- Four of these hang a battery tray under a drone's body plate. They also hold up the thin cover beneath that plate.
- Datum: the plate's underside, measured downward on the post's axis. The cover has a 6.3 mm hole there, and its outer face is at 3.7 mm. The tray's upper face is at 46 mm.
- M3 screws come through plate and tray and reach 4.5 mm into the post from each end.
- The battery's side passes 6 mm from the axis.
- A hard landing pulls 270 N on the tray, about 68 N on each post.
- The cover must not carry any of that load.
- Quantity: 800 a year.

A stepped round part with a thread in each end is turned work, so I make it from 6061 bright bar and anodise it.

The upper end is a 5.5 mm spigot, 3.7 mm long, that passes through the cover and seats on the plate. Metal meets metal there, and the load bypasses the cover. Below it the post is 7 mm across. That shoulder overlaps the edge of the cover's hole by 0.35 mm all round and traps it, and it leaves 2.5 mm to the battery.

Both ends are tapped M3, 8 mm deep, more than the screws use. The smallest section, the spigot round its thread, has about 16.7 mm², so 68 N makes only 4 MPa. Small chamfers at the ends help the post into the cover.

The model, in build123d:

```python
"""Tray post. Its spigot seats on the lower plate and its shoulder traps the belly cover. z = 0 at the plate."""

from build123d import *

LOWER_TOP = -11
LOWER_T = 1.5
LOWER_UNDER = LOWER_TOP - LOWER_T
RIM_Z = -15
BELLY_T = 1.2
BELLY_Z = RIM_Z - BELLY_T
TRAY_POST_D, TRAY_POST_L, SPIGOT_D, POST_THREAD_L, POST_HOLE_L = 7, 46, 5.5, 8, 9.5


def turned(*profile):
    """A body of revolution about z from its (radius, z) outline."""
    with BuildPart() as body:
        with BuildSketch(Plane.XZ):
            Polygon(*profile, align=None)
        revolve(axis=Axis.Z)
    return body.part


r, spigot, shoulder = TRAY_POST_D / 2, SPIGOT_D / 2, BELLY_Z - LOWER_UNDER
hole = [(0, POST_HOLE_L + 0.75), (1.25, POST_HOLE_L), (1.25, POST_THREAD_L), (1.5, POST_THREAD_L), (1.5, 0)]

result = turned(*[(x, depth - TRAY_POST_L) for x, depth in hole], (r - 0.3, -TRAY_POST_L), (r, 0.3 - TRAY_POST_L), (r, shoulder), (spigot, shoulder), (spigot, -0.3), (spigot - 0.3, 0),
              *[(x, -depth) for x, depth in reversed(hole)])
```
